- What it does: carries a toothed ornamental disc on the front of a toy robot and closes the hole in the disc's middle. Nothing turns.
- Behind it: a flat vertical wall, 19 mm wide, with a stud 3 mm long that grips in a 4.4 mm hole. Distances run forward from this wall.
- The disc: bore 12.4 mm, thickness 6.2 mm, outside diameter 25.4 mm. Its rear face must sit 3.2 mm from the wall, square to the stud.
- The plug's front is seen through the bore, and should lie a little behind the disc's front face.
- A child pushes plug and disc on by hand, at up to 30 N each, and may pull them off again.
- Loads in use are light knocks only.
- Quantity: 150,000 a year.

Looks and two push fits govern this part, so it is a light ABS moulding. It is a stepped cup, open to the rear, with walls of about 1.2 mm. The mould parts at the mouth and needs no slide.

The wide step is 22 mm across and stands on the wall, which keeps the disc from rocking. The narrow step enters the bore. It is 12.3 mm across, with three lands that stand 0.1 mm over the bore and grip it. Between the steps a narrow raised ring sits at 3.2 mm and stops the disc. The rest of the flange lies 0.6 mm lower, so a sink mark or a slight warp can't tilt the disc.

The closed front ends 7.4 mm from the wall, 2 mm behind the disc's front. From it a central boss runs back to the wall and takes the stud. Its wall is 1.65 mm, enough to spring over the stud's grip.

The model, in CadQuery:

```python
"""Nose plug. A stepped cup that stands on the gearbox's front at z = 0."""

import math
import cadquery as cq

GRIP = 3  # the longest seat that one mould half forms without draft
WALL = 1.2
BITE, PEG_ROOM = 0.1, 0.1  # across: the lands over the hole, and the peg between them under it
LAND_W = 0.7
LAND_RAMP = 0.4
LEAD_IN = 0.3
GEARBOX_FRONT = -14
STUD_D = 4.4
NOSE_STUD_L = 3
NOSE_X, NOSE_W = -23.4, 6.2
NOSE_BORE = 12.4
PLUG_RECESS, PLUG_R, PLUG_RELIEF = 2, 11, 0.6
PLUG_BOSS_R = 3.85


def turned(profile, arc=360):
    """A solid of revolution about z from (radius, z) points."""
    return cq.Workplane("XZ").polyline(profile).close().revolve(arc, (0, 0, 0), (0, 1, 0))


def land_profile(d, start, end):
    """(radius, z) points of a land for a hole of d, with a ramp at either end that isn't at z = 0."""
    crest, foot = (d + BITE) / 2, d / 2 - PEG_ROOM
    return [(foot, max(start - LAND_RAMP, 0)), (crest, start), (crest, end), (foot, end + LAND_RAMP)]


def lands(d, span, first=30, width=LAND_W):
    """Three lands along +z for a round hole of d; the span is (from, to)."""
    arc = math.degrees(2 * width / d)
    land = turned(land_profile(d, *span), arc).val()
    return (
        cq.Workplane("XY")
        .newObject([land.rotate((0, 0, 0), (0, 0, 1), first - arc / 2 + turn) for turn in (0, 120, 240)])
    )


seat, end = GEARBOX_FRONT - NOSE_X - NOSE_W, GEARBOX_FRONT - NOSE_X - PLUG_RECESS
flange = seat - PLUG_RELIEF
spigot, bore = (NOSE_BORE - PEG_ROOM) / 2, STUD_D / 2
plug = turned([
    (0, end), (spigot - 0.5, end), (spigot - 0.1, end - 0.4), (spigot, seat + GRIP - 0.1), (spigot, seat), (spigot + 1, seat), (spigot + 1.5, flange),
    (PLUG_R - 0.6, flange), (PLUG_R - 0.05, flange - 0.6), (PLUG_R, 0), (PLUG_R - WALL, 0), (PLUG_R - WALL - 0.1, flange - WALL),
    (spigot - WALL, flange - WALL), (spigot - WALL - 0.08, end - WALL), (PLUG_BOSS_R, end - WALL), (PLUG_BOSS_R - 0.06, 0), (bore + LEAD_IN, 0), (bore, LEAD_IN),
    (bore, NOSE_STUD_L + 0.1), (bore - LEAD_IN, end - WALL), (0, end - WALL),
])
plug = plug.union(lands(NOSE_BORE, (0, GRIP - 2 * LAND_RAMP), width=2 * LAND_W).translate((0, 0, seat)))

result = plug
```
